- Carries the bottom edge of a door's window pane inside a hollow rail. Without it the pane would drop into the tube.
- Datum: z = 0 at the rail's top face, y = 0 at mid-thickness.
- Rail: 632 long and 37.6 wide inside. Its top wall is 1.2 mm thick, with a slot 11 wide along the full length.
- Pane: 626 wide, 5 thick, 6.7 kg. Its lower edge sits at z = -6 on two rubber blocks, each 80 long, 8 wide and 3 thick, at x = ±200.
- Glazing wedges reach down through the slot on both sides of the pane and must not be blocked.
- The door gets slammed, and is wiped with isopropanol.
- It goes in from the rail's open end, and must stay put for good. 600 a year.

The floor's height follows from the pane: 6 mm of glass and 3 mm of rubber put it at z = -9. I fold a shallow channel from 1.2 mm 304, laser cut, and weld it under the rail's top wall. Being the same steel as the rail, it needs no coating in a place nobody can reach later.

Its legs rise to z = -1.2 and butt against the underside of the wall. The channel is 26 mm wide outside, so each leg stands more than 6 mm back from the slot's edge. That leaves the wedges free, but it hides the joint: a torch can't get round the slot's edge to a seam 6.3 mm behind it, and from the rail's ends it reaches only the first few centimetres. With plain top edges the channel can't be welded along its length, so each leg has three tabs, 10 mm long and 1.2 mm high, at x = 0 and ±200. They rise into slots of 10.4 x 1.4 mm in the rail's top wall, centred on y = ±12.4, and are welded from above and ground flush. I ask the rail's designer for these six slots. The channel slides in with its tabs below the wall, and a bar underneath lifts them into the slots for welding.

It is 628 mm long, 2 mm short of the rail at each end, so it stays clear of the welds there. The pane's 66 N rests on two blocks, and goes through the legs and their tabs into the wall. A slam pushes the pane across the door, so the wedges pass it to the slot's edges.

The part in CadQuery (millimetres):

```python
"""Glass channel. Lies under the middle rail's slot and carries the pane; the rail's top is z = 0."""

import cadquery as cq

SHEET = 1.2  # thickness of the channel and of the rail's wall
FRAME_W = 868
FRAME_FACE = 38
OPENING_W = FRAME_W - 2 * FRAME_FACE
STILE_GAP = 5
LEAF_W = OPENING_W - 2 * STILE_GAP
STILE_W = 75
LIGHT_W = LEAF_W - 2 * STILE_W
INFILL_GAP = 3
GLASS_ROOM = 3
GLASS_BITE = 6
GLASS_W = LIGHT_W - 2 * GLASS_ROOM
GLASS_CHANNEL_W = 26
BLOCK_T = INFILL_GAP
TAB_L = 10
TAB_XS = (-200, 0, 200)

floor = -GLASS_BITE - BLOCK_T - SHEET
length = GLASS_W + 2

# the room inside the channel, open at the top; its bends have an inside radius of one thickness
inside = (
    cq.Workplane("XY", origin=(0, 0, floor + SHEET))
    .box(length, GLASS_CHANNEL_W - 2 * SHEET, -floor, centered=(True, True, False))
    .edges("|X and <Z")
    .fillet(SHEET)
)

# they rise into slots in the rail's top wall, level with its top, and are welded from above
tabs = (
    cq.Workplane("XY", origin=(0, 0, -SHEET))
    .pushPoints([(x, s * (GLASS_CHANNEL_W - SHEET) / 2) for x in TAB_XS for s in (-1, 1)])
    .box(TAB_L, SHEET, SHEET, centered=(True, True, False))
)

channel = (
    cq.Workplane("XY", origin=(0, 0, floor))
    .box(length, GLASS_CHANNEL_W, -SHEET - floor, centered=(True, True, False))
    .edges("|X and <Z")
    .fillet(2 * SHEET)
    .cut(inside)
    .union(tabs)
)

result = channel
```
